- One sheet of the stator core in a 6 N m servo motor; the stack is 68 mm long. 136,000 sheets a year.
- Rotor inside: eight poles, 54.8 mm across, 3,000 rpm, so the field alternates at 200 Hz.
- Housing outside: aluminium bore of 98 mm, which must grip the stack.
- Winding: twelve coils, one a tooth, each of 22 turns of 1.3 mm wire over 0.5 mm insulation. A needle 2.4 mm thick lays the wire through the slot's mouth.
- Flux: 0.71 mWb a tooth.
- Torque on the stack: 18 N m. The housing's grip fades when hot, so the stack needs a second hold.
- Sheets must line up when stacked.

With 136,000 sheets a year, a progressive die is the obvious way, in 0.5 mm M400-50A, which suits 200 Hz.

The bore is 56 mm, for 0.6 of running gap. The teeth are 7.5 mm wide: 0.71 mWb over 7.5 x 68 mm is 1.4 T, short of saturation. Neighbouring teeth are 120 degrees apart in phase, so the ring behind the slots carries at most 1/√3 of that flux, 0.41 mWb. It is about 4.4 mm at its thinnest, which gives 1.4 T, again short of saturation. Slot mouths of 3 mm let the needle through with 0.3 a side, and the tooth tips keep the coil in.

The outside is 98.1 mm, 0.1 over the housing's bore, for a shrink fit. Four 3 mm notches on a 96.5 mm circle line the sheets up in a jig, and can take pins against the torque when the fit slackens. They lie behind teeth, where the ring is thicker than behind the slots.

The model, in CadQuery:

```python
"""Stator lamination."""

import math
import cadquery as cq

STATOR_SEAT = 98
SHEET = 0.5
SLOTS = 12
STATOR_SHRINK, STATOR_BORE = 0.1, 56
TOOTH_W, TOOTH_TIP, TOOTH_ROOT, SLOT_OPENING = 7.5, 29.5, 43.5, 3  # tip and root from the axis
SLOT_R, SLOT_BACK_R, TIP_R = 0.8, 10, 0.4
NOTCHES, NOTCH_D, NOTCH_PCD = 4, 3, 96.5  # they line the stack up in its jig, and two of them take pins against the torque, whose holes, 99.5 across, must stay inside the housing's flameproof joint of 100


def polar(radius, angle):
    return radius * math.cos(math.radians(angle)), radius * math.sin(math.radians(angle))


def swung(points, angle):
    c, s = polar(1, angle)
    return [(x * c - y * s, x * s + y * c, *rest) for x, y, *rest in points]


def outline_sketch(points):
    corners = [(x, y) for x, y, _ in points]
    shape = cq.Sketch().polygon([*corners, corners[0]])
    for x, y, radius in points:
        shape = shape.reset().vertices(cq.selectors.NearestToPointSelector((x, y, 0))).fillet(radius)
    return shape.reset()


HALF_PITCH = 180 / SLOTS
STATOR_D = STATOR_SEAT + STATOR_SHRINK


def slot_side(points):
    """Points beside the tooth that lies along x, seen from the slot that lies along x: the lower side, then the upper."""
    lower = swung(points, -HALF_PITCH)
    return lower, [(x, -y, *rest) for x, y, *rest in lower[::-1]]


def beside_slot_middle(x, gap):
    """The y, at x along a tooth, that lies gap short of the slot's middle."""
    return x * math.tan(math.radians(HALF_PITCH)) - gap / math.cos(math.radians(HALF_PITCH))


def slot_outline():
    inside = STATOR_BORE / 2 - 2
    lower, upper = slot_side([(inside, beside_slot_middle(inside, SLOT_OPENING / 2), TIP_R), (TOOTH_TIP, beside_slot_middle(TOOTH_TIP, SLOT_OPENING / 2), TIP_R),
                              (TOOTH_TIP, TOOTH_W / 2, SLOT_R), (TOOTH_ROOT, TOOTH_W / 2, SLOT_R)])
    return [*lower, (TOOTH_ROOT / math.cos(math.radians(HALF_PITCH)), 0, SLOT_BACK_R), *upper]


lamination = (
    cq.Workplane("XY")
    .circle(STATOR_D / 2)
    .circle(STATOR_BORE / 2)
    .extrude(SHEET)
)

slots = (
    cq.Workplane("XY")
    .polarArray(0, HALF_PITCH, 360, SLOTS)
    .placeSketch(outline_sketch(slot_outline()))
    .extrude(SHEET)
)

notches = (
    cq.Workplane("XY")
    .polarArray(NOTCH_PCD / 2, 0, 360, NOTCHES)
    .circle(NOTCH_D / 2)
    .extrude(SHEET)
)

result = lamination.cut(slots).cut(notches)
```
